Each shredder has two 30 kW motors, and each drives its reducer by a banded belt with six SPB ribs at 19 pitch. I need the pulley for the motor: 980 rpm in, 552 rpm at a reducer pulley of 355 datum diameter. We build 80 a year.

Measured from the motor shaft's shoulder, which is 70 across:
- shaft 60 m6, 140 long, with an 18 x 11 key from 7.5 to 132.5 whose top is 34 from the axis, and an M20 end thread with a washer 78 across
- belt middle at 82
- guard sheets from 2 to 6, with an opening of 115; keep 5 mm clear of it.

A torque limiter at the reducer slips at 740 Nm, so this pulley sees about 740 x 552 / 980 = 417 Nm, in both directions. It runs inside a guard, in some dust.

The speeds call for a datum diameter of 355 x 552 / 980 = 200. The rim is 207 outside and 120 wide, centred on the belt at 82, so it runs from 22 to 142. A neck 105 across fills the first 22 mm and passes the guard's opening with 5 mm to spare.

At 142 long the pulley stands 2 mm past the shaft's end. The end washer therefore presses on the pulley and holds it against the shoulder.

Only 56 mm lies between bore and groove bottoms, so there is little to gain from casting a web. It is turned from continuous-cast iron bar, with the neck cut first as a grip. The rim runs at only 10.6 m/s, which iron stands easily.

The neck is bored clear at 61, and the 60 bore under the rim centres the pulley. The keyway is broached right through. At 417 Nm the key presses with 13.9 kN on about 100 x 4 mm, or 35 MPa. The finished pulley is balanced.

The model, in build123d:

```python
"""Motor pulley."""

from math import radians, tan
from build123d import *

STUB_D = 60
STUB_KEY_W = 18
STUB_KEY_TOP = 34
SMALL_PULLEY_D = 200
GROOVES, GROOVE_PITCH, GROOVE_W, GROOVE_OVER, GROOVE_UNDER, GROOVE_ANGLE, PULLEY_W = 6, 19, 14, 3.5, 14, 38, 120
PULLEY_HUB_D = 105
PULLEY_HUB_L = 142
BELT_MIDDLE = PULLEY_HUB_L - PULLEY_W / 2


def outline(points, plane=Plane.XY):
    with BuildSketch(plane) as sketch:
        with BuildLine():
            Polyline(*points, close=True)
        make_face()
    return sketch.sketch


def block(x, y, z, mode=Mode.ADD):
    """A box between two values of each coordinate."""
    with Locations((sum(x) / 2, sum(y) / 2, sum(z) / 2)):
        Box(abs(x[1] - x[0]), abs(y[1] - y[0]), abs(z[1] - z[0]), mode=mode)


def half_section(profile):
    """Through (diameter, z) points; a corner may go on with fillet or chamfer and its size."""
    with BuildSketch(Plane.XZ) as section:
        add(outline([(d / 2, z) for d, z, *_ in profile]))
        for d, z, *eased in profile:
            if eased:
                ease, size = eased
                ease(section.vertices().sort_by_distance((d / 2, z))[0], size)
    return section.sketch


def turned(profile, mode=Mode.ADD):
    revolve(half_section(profile), Axis.Z, mode=mode)


def groove_width(over):
    """Of an SPB groove, this far outside the datum line."""
    return GROOVE_W + 2 * over * tan(radians(GROOVE_ANGLE / 2))


GROOVES_Z = [(k - (GROOVES - 1) / 2) * GROOVE_PITCH for k in range(GROOVES)]
PULLEY_NECK, PULLEY_KEYWAY_TOP = PULLEY_HUB_L - PULLEY_W, STUB_KEY_TOP + 0.4


def pulley_section(d):
    """The neck only spaces the pulley from the shaft's shoulder, and is bored clear."""
    rim = d + 2 * GROOVE_OVER
    return [(STUB_D, PULLEY_NECK), (STUB_D + 1, PULLEY_NECK - 2), (STUB_D + 1, 0, chamfer, 1), (PULLEY_HUB_D, 0, chamfer, 1),
            (PULLEY_HUB_D, PULLEY_NECK, fillet, 1.5),
            (rim, PULLEY_NECK, chamfer, 1), (rim, PULLEY_HUB_L, chamfer, 1), (STUB_D, PULLEY_HUB_L, chamfer, 1)]


def belt_grooves(d):
    for z in GROOVES_Z:
        turned([(d + 2 * over, BELT_MIDDLE + z + s * groove_width(over) / 2)
                for s, over in ((-1, GROOVE_OVER), (-1, -GROOVE_UNDER), (1, -GROOVE_UNDER), (1, GROOVE_OVER))], Mode.SUBTRACT)


def stub_keyway():  # DIN 6885, 18 x 11
    block((0, PULLEY_KEYWAY_TOP), (-STUB_KEY_W / 2, STUB_KEY_W / 2), (0, PULLEY_HUB_L), Mode.SUBTRACT)


with BuildPart() as wheel:
    turned(pulley_section(SMALL_PULLEY_D))
    belt_grooves(SMALL_PULLEY_D)
    stub_keyway()

result = wheel.part
```
